Lower half of a toy drone's removable battery case. Datum: x from the middle, y back from the bay's front, z up from the bay's rails, in mm.
- Bay: 36.8 wide, 15.4 high, open at the tail at y 66.5.
- A wall across the bay has its front face at y 65.1 and its top at z 0, with notches 2.4 wide and 1.2 deep at x ±10. The pack must lock behind it and release by one thumb.
- Wrong way up, the pack must not go in.
- Cell: 34 × 50 × 10. It needs 1 mm to swell below the lid's inner face at z 14.15.
- Charge board: 33 × 16 × 1, underside z 4.1, at the front. It has a 10 wide power socket at x 0 and a 7.8 × 3 USB socket at x 11.6, and it warms up.
- The lid meets the tray at z 10.1. Behind the cell, two ribs at x ±4.5 reach down from the lid to z 3.35.
- 100,000 a year.

The latch shapes this piece. A tongue cut into the floor does the job without a separate spring. It is 19 mm long and 14 mm wide, and tapers from 1.6 mm at the root to 0.95 mm at the tip, which spreads the bending. A 0.85 mm barb catches the bay's wall. An estimated 6 N on the ribbed thumb pad, about 17 mm from the root, gives 100 N mm and 17 MPa, which ABS stands again and again.

The tongue lifts into the case, so the cell lies on ribs 2.1 mm above the floor. That gives the tongue room and still leaves 1 mm above the cell for swelling. The lid's two ribs stop the tongue's tip after 2.3 mm, before the tongue reaches the cell. Other ribs carry the charge board, and a cross wall keeps it apart from the cell.

Two keys under the front pass the notches only when the pack is the right way up. The walls are 0.95 mm, injection moulded. Both socket openings reach the upper rim, so they need no slide. Three slots let air in under the charger.

The model, in CadQuery:

```python
"""Battery tray. Drawn in the drone's coordinates: the brief's y 0 is y = -23.5 here, and its z 0 is z = 16."""

import math
import cadquery as cq

DRAFT, SHUT_OFF = 0.7, 3
TAIL = 43
BOARD_T = 1.0
CELL = (34, 50, 10)
PACK_HALF = 18.25
PACK_FRONT = -23.5
PACK_REAR = 51.5
PACK_BOTTOM = 16.1
PACK_SEAM = 26.1
PACK_WALL = 0.95
CELL_Y, CELL_RIB = 20.6, 2.1  # on its ribs the cell has 1 mm under the lid to swell into
CHARGER_SIZE = (33, 16)
CHARGER_Y = -14.4
CHARGER_Z = 20.1
TONGUE_ROOT = 30
TONGUE_TIP = PACK_REAR - 2.3
TONGUE_WIDTH = 14
TONGUE_T = 1.6
BARB_H = 0.85
PAD_WIDTH, PAD_H, PAD_PITCH, GRIPS = 10, 2.5, 2, (44.6, 47.2)
PACK_KEY = (10, 1.2, 1)  # x, wide, proud

FRONT_R, REAR_R = 2, 2.6
USB_X, USB_SIZE = 11.6, (7.8, 3)
SOCKET_SIZE = (10, 7, 4.6)
CHARGER_TOP, CHARGER_VENT = CHARGER_Z + BOARD_T, (10.2, 3)


def lean(height, draft=DRAFT):
    return abs(height) * math.tan(math.radians(draft))


def pack_plan(depth):
    """The case's outline moved inward; corner radii follow."""
    return (
        cq.Sketch()
        .rect(2 * (PACK_HALF - depth), PACK_REAR - PACK_FRONT - 2 * depth)
        .vertices("<Y")
        .fillet(FRONT_R - depth)
        .reset()
        .vertices(">Y")
        .fillet(REAR_R - depth)
        .reset()
    )


def pack_body(depth, end):
    """The case's outline, moved inward and drawn with draft from the seam to the end."""
    run = end - PACK_SEAM
    return (
        cq.Workplane("XY", origin=(0, (PACK_FRONT + PACK_REAR) / 2, PACK_SEAM))
        .placeSketch(
            pack_plan(depth),
            pack_plan(depth + lean(run)).moved(cq.Location(cq.Vector(0, 0, run))),
        )
        .loft(ruled=True)
    )


def make_battery_tray():
    floor, barb = PACK_BOTTOM + PACK_WALL, TAIL - 1.7

    # Half of the battery's case, from the seam to its floor
    grips = (
        cq.Workplane("XY", origin=(0, 0, PACK_SEAM))
        .pushPoints([(side * (PACK_HALF - 0.8), y) for y in GRIPS for side in (1, -1)])
        .circle(1.2)
        .extrude(PACK_BOTTOM + 1.5 - PACK_SEAM, taper=DRAFT)
    )
    tray = (
        pack_body(0, PACK_BOTTOM)
        .faces("<Z")
        .edges()
        .fillet(0.9)
        .union(grips)
        .cut(pack_body(PACK_WALL, floor))
    )

    # The openings for the socket and for the USB Micro-B charging plug
    for x, w in ((0, SOCKET_SIZE[0] + 0.8), (USB_X, USB_SIZE[0] + 0.9)):
        port = (
            cq.Workplane("XY", origin=(x, PACK_FRONT + 0.5, PACK_SEAM + 0.01))
            .rect(w, 3)
            .extrude(CHARGER_TOP - 0.1 - PACK_SEAM - 0.01, taper=SHUT_OFF)
        )
        tray = tray.cut(port)

    # Ribs under the cell and the board, and the wall between them
    base = floor - 0.5
    cell_ribs = (
        cq.Workplane("XY", origin=(0, CELL_Y + 0.2, base))
        .pushPoints([(10, 0), (-10, 0)])
        .rect(1, CELL[1] + 0.4)
        .extrude(CELL_RIB + 0.5)
    )
    y0, y1 = PACK_FRONT + 1.4, CHARGER_Y + 8
    board_ribs = (
        cq.Workplane("XY", origin=(0, (y0 + y1) / 2, base))
        .pushPoints([(15.9, 0), (-15.9, 0)])
        .rect(1, y1 - y0)
        .extrude(CHARGER_Z - base, taper=0.55)
    )
    y0, y1 = CHARGER_Y + CHARGER_SIZE[1] / 2 + 0.1, CHARGER_Y + CHARGER_SIZE[1] / 2 + 1.25
    wall = (
        cq.Workplane("XY", origin=(0, (y0 + y1) / 2, base))
        .rect(2 * PACK_HALF - 1, y1 - y0)
        .extrude(CHARGER_TOP + 0.6 - base, taper=0.6)
    )
    y0, y1 = CELL_Y + CELL[1] / 2 + 0.3, PACK_REAR - 0.5
    stops = (
        cq.Workplane("XY", origin=(0, (y0 + y1) / 2, base))
        .pushPoints([(10, 0), (-10, 0)])
        .rect(1.2, y1 - y0)
        .extrude(PACK_SEAM - 2.5 - base, taper=0.6)
    )
    tray = tray.union(cell_ribs).union(board_ribs).union(wall).union(stops)

    # Two keys keep the pack from going in upside down
    x, wide, proud = PACK_KEY
    key = (
        cq.Workplane("YZ", origin=(x - wide / 2, 0, 0))
        .polyline([
            (PACK_FRONT + 1.2, PACK_BOTTOM + 0.5),
            (PACK_FRONT + 1.2, PACK_BOTTOM - proud),
            (PACK_FRONT + 7, PACK_BOTTOM - proud),
            (PACK_FRONT + 9, PACK_BOTTOM),
            (PACK_FRONT + 9, PACK_BOTTOM + 0.5),
        ])
        .close()
        .extrude(wide)
    )
    tray = tray.union(key).union(key.mirror("YZ"))

    # The latch: a tongue that tapers from a thick root, with a barb and a ribbed thumb pad
    root = (
        cq.Workplane("YZ")
        .polyline([
            (TONGUE_ROOT - 5, floor - 0.1),
            (TONGUE_ROOT - 2, PACK_BOTTOM + TONGUE_T),
            (TONGUE_ROOT, PACK_BOTTOM + TONGUE_T),
            (TONGUE_ROOT, floor - 0.1),
        ])
        .close()
        .extrude(10, both=True)
    )
    tongue = (
        cq.Workplane("YZ")
        .polyline([
            (TONGUE_ROOT, PACK_BOTTOM + TONGUE_T),
            (TONGUE_TIP, floor),
            (TONGUE_TIP, floor - 0.1),
            (TONGUE_ROOT, floor - 0.1),
        ])
        .close()
        .extrude(TONGUE_WIDTH / 2, both=True)
    )
    inner = TONGUE_WIDTH / 2
    outer = inner + 1
    gap = (
        cq.Workplane("XY", origin=(0, 0, PACK_BOTTOM - 1))
        .polyline([
            (outer, TONGUE_ROOT),
            (outer, TONGUE_TIP + 1),
            (-outer, TONGUE_TIP + 1),
            (-outer, TONGUE_ROOT),
            (-inner, TONGUE_ROOT),
            (-inner, TONGUE_TIP),
            (inner, TONGUE_TIP),
            (inner, TONGUE_ROOT),
        ])
        .close()
        .extrude(PACK_WALL + 1.1)
    )
    # Air comes in under the charger
    vents = (
        cq.Workplane("XY", origin=(CHARGER_VENT[0], CHARGER_Y + CHARGER_VENT[1], PACK_BOTTOM - 1))
        .rarray(2.4, 1, 3, 1)
        .slot2D(5, 1.2, 90)
        .extrude(PACK_WALL + 1.1)
    )
    tray = tray.union(root).union(tongue).cut(gap).cut(vents)

    catch = (
        cq.Workplane("YZ")
        .polyline([
            (barb - 2.6, PACK_BOTTOM),
            (barb - 0.4, PACK_BOTTOM - BARB_H),
            (barb, PACK_BOTTOM - BARB_H),
            (barb, PACK_BOTTOM),
        ])
        .close()
        .extrude(3, both=True)
    )
    pad = (
        cq.Workplane("XY", origin=(0, 0, PACK_BOTTOM))
        .pushPoints([(0, TONGUE_TIP - k * PAD_PITCH - 0.5) for k in range(3)])
        .rect(PAD_WIDTH, 1)
        .extrude(-PAD_H, taper=0.6)
    )
    return tray.union(catch).union(pad)


result = make_battery_tray()
```
